Front door for a vented steel machine cabinet, opened for service only. Measure from the middle of the opening, seen from the front.

- Opening: 590 wide, 278 high. The door's face lies flush with the cabinet's front.
- Hinges: two 12 mm weld-on bullet hinges at the right edge, 170 apart, centred on the height.
- Lock: quarter-turn, barrel 19 with two flats 16 apart, at 257 left and 58 up. The flats stand upright.
- Strike: a plate on the left leg, its front 16 behind the cabinet's face; the closed door rests on it.
- Earth: a pressed-in M6 stud at 240 right and 60 down. Its thread and a spot round it on the inside are masked from the paint, so that the earth terminal sits on bare metal.

It carries only its own weight and a push by hand. It will be painted. 300 a year.

A flat sheet of this size would flex at the lock, so the door is a shallow pan: 2 mm S235, laser cut and folded on four sides.

- Outside it measures 584 × 272 mm, which leaves 3 mm all round for paint and weld pull.
- The lips are 16 mm deep, so the left one lands on the strike when the face is flush. They also make the door more than twenty times stiffer along its length than the flat sheet.
- Each lip stops 2 mm short of the web's ends, so the bends don't collide at the corners.
- The lock's hole is 19.4 mm with flats 16.4 apart, which keeps the barrel from turning.
- The earth stud gets a drilled 6 mm hole.

The hinges are welded to the finished pan, so it needs no hinge holes.

CAD program (build123d, mm):

```python
"""Door. The origin is the middle of its outside face; seen from the front, x runs right, y down and z into the cabinet."""

import math
from typing import NamedTuple
from build123d import *

LEAD = 0.5
PITCH = {3: 0.5, 4: 0.7, 5: 0.8, 6: 1, 8: 1.25, 10: 1.5, 12: 1.75, 16: 2}
RAMP_ANGLE = 30
CAB_W = 690
CAB_TOP = 410
CAB_LOW = 70
LEG = 50
RAIL_H = 25
TOP_T = 12
SKIN_T = 2
OPEN_W = CAB_W - 2 * LEG
OPEN_LOW, OPEN_TOP = CAB_LOW + RAIL_H, CAB_TOP - TOP_T - RAIL_H
OPEN_H, OPEN_Z = OPEN_TOP - OPEN_LOW, (OPEN_TOP + OPEN_LOW) / 2
DOOR_GAP, DOOR_LIP, DOOR_BEND = 3, 16, 2
DOOR_W, DOOR_H = OPEN_W - 2 * DOOR_GAP, OPEN_H - 2 * DOOR_GAP
LATCH_X = -257
LATCH_Z = 292
LATCH_W = 25
LATCH_BARREL = 19
LATCH_FLATS = 16
EARTH_DOOR = (240, 60)
STUD_D = 6
WAYS = {"+X": (1, 0, 0), "-X": (-1, 0, 0), "+Y": (0, 1, 0), "-Y": (0, -1, 0), "+Z": (0, 0, 1), "-Z": (0, 0, -1)}


def face(way, x=0, y=0, z=0, along=None):
    """The plane through a point that looks along an axis."""
    return Plane((x, y, z), x_dir=WAYS[along or ("+Y" if way[1] == "X" else "+X")], z_dir=WAYS[way])


def polar(r, angle, about=(0, 0)):
    return about[0] + r * math.cos(math.radians(angle)), about[1] + r * math.sin(math.radians(angle))


class Cut(NamedTuple):
    """A machined feature. The plane looks out of the metal.
    face: all above the plane between two corners goes; seat: a bore that fits, with a lead-in; ramp: a longer lead-in for an O-ring; pocket: a round recess; spigot: one that leaves its core standing;
    back: a ring taken off behind a flange; drill, ream, tap: holes; point: a blind hole that ends in the drill's point; sink: a countersink of 90 degrees. cored: what is open before the cut, or for spigot and back the core that stays."""
    kind: str
    plane: Plane
    at: list
    d: float
    depth: float
    cored: float = 0
    pitch: float = 0


def tap_drill(cut):
    """Pitch, and diameter and depth of the drilled hole."""
    pitch = cut.pitch or PITCH[cut.d]
    return pitch, (round(cut.d - pitch + 0.01, 1) if cut.d < 14 else round(2 * (cut.d - pitch)) / 2), cut.depth + 2.5 * pitch


def machine(cuts):
    """Takes the features off the part that is being built."""
    for cut in cuts:
        if cut.kind == "face":
            (x0, y0), (x1, y1) = cut.at
            with Locations(cut.plane.location * Pos(x0, y0)):
                Box(x1 - x0, y1 - y0, cut.depth, align=Align.MIN, mode=Mode.SUBTRACT)
            continue
        r = cut.d / 2
        if cut.kind == "tap":
            _, d, depth = tap_drill(cut)
            side = [(r, 0), (r, -cut.depth), (d / 2, -cut.depth), (d / 2, -depth), (0, -depth)]
        elif cut.kind == "seat":
            side = [(r + LEAD, 0), (r, -LEAD), (r, -cut.depth), (0, -cut.depth)]
        elif cut.kind == "ramp":
            side = [(r + cut.depth * math.tan(math.radians(RAMP_ANGLE)), 0), (r, -cut.depth), (0, -cut.depth)]
        elif cut.kind == "spigot":
            side = [(r, 0), (r, -cut.depth), (cut.cored / 2, -cut.depth), (cut.cored / 2, -LEAD), (cut.cored / 2 - LEAD, 0)]
        elif cut.kind == "back":
            side = [(r, 0), (r, -cut.depth), (cut.cored / 2, -cut.depth), (cut.cored / 2, 0)]
        elif cut.kind == "point":
            side = [(r, 0), (r, -cut.depth), (0, -cut.depth - r / math.tan(math.radians(59)))]
        elif cut.kind == "sink":
            side = [(r, 0), (0, -r)]
        else:
            side = [(r, 0), (r, -cut.depth), (0, -cut.depth)]
        with Locations(*[cut.plane.location * Pos(*p) for p in cut.at]):
            add(spun(side if cut.kind in ("spigot", "back") else [(0, 0), *side]), mode=Mode.SUBTRACT)


def spun(points):
    """The solid of revolution about Z of an outline (r, z)."""
    with BuildPart() as part:
        with BuildSketch(Plane.XZ):
            with BuildLine():
                Polyline(*points, close=True)
            make_face()
        revolve(axis=Axis.Z)
    return part.part


def slab(width, height, radius=0, at=(0, 0)):
    with BuildSketch() as sketch:
        with Locations(at):
            RectangleRounded(width, height, radius) if radius else Rectangle(width, height)
    return sketch.sketch


def pierced(shape, *openings):
    """An outline less its openings: sketches, or pairs of a diameter and its places."""
    with BuildSketch() as sketch:
        add(shape)
        for opening in openings:
            if isinstance(opening, tuple):
                with Locations(*opening[1]):
                    Circle(opening[0] / 2, mode=Mode.SUBTRACT)
            else:
                add(opening, mode=Mode.SUBTRACT)
    return sketch.sketch


def flange(plane, edge, length, height, thickness, radius):
    """A bend of 90 degrees with its leg. On the plane, u runs out along the web to the leg's outer face at edge, v up."""
    outer, start = radius + thickness, edge - radius - thickness
    with BuildPart() as part:
        with BuildSketch(plane):
            with BuildLine():
                RadiusArc((start, 0), (edge, outer), -outer)
                Polyline((edge, outer), (edge, height), (edge - thickness, height), (edge - thickness, outer))
                RadiusArc((edge - thickness, outer), (start, thickness), radius)
                Line((start, thickness), (start, 0))
            make_face()
        extrude(amount=length / 2, both=True)
    add(part.part)


DOOR_WEB = (DOOR_W - 2 * (DOOR_BEND + SKIN_T), DOOR_H - 2 * (DOOR_BEND + SKIN_T))
DOOR_LATCH_AT = (LATCH_X, OPEN_Z - LATCH_Z)
DOOR_CUTS = [Cut("drill", face("+Z", z=SKIN_T), [EARTH_DOOR], STUD_D, SKIN_T)]
RELIEF = 2  # at the corners of pans
DOOR_FLANGES = [(angle, (0, 0), (DOOR_W, DOOR_H)[k % 2] / 2, DOOR_WEB[1 - k % 2] - 2 * RELIEF) for k, angle in ((0, 0), (2, 180), (1, 90), (3, 270))]


def latch_hole():
    with BuildSketch() as sketch:
        with Locations(DOOR_LATCH_AT):
            Circle(LATCH_BARREL / 2 + 0.2)
            Rectangle(LATCH_FLATS + 0.4, LATCH_W, mode=Mode.INTERSECT)
    return sketch.sketch


def door_web():
    return pierced(slab(*DOOR_WEB), latch_hole())


web = door_web()
flanges = DOOR_FLANGES
height = DOOR_LIP
thickness = SKIN_T
radius = DOOR_BEND
cuts = DOOR_CUTS

with BuildPart() as part:
    extrude(web, amount=thickness, dir=(0, 0, 1))
    for angle, at, edge, length in flanges:
        flange(Plane((*at, 0), x_dir=(*polar(1, angle), 0), z_dir=(*polar(1, angle - 90), 0)), edge, length, height, thickness, radius)
    machine(cuts)

result = part.part
```
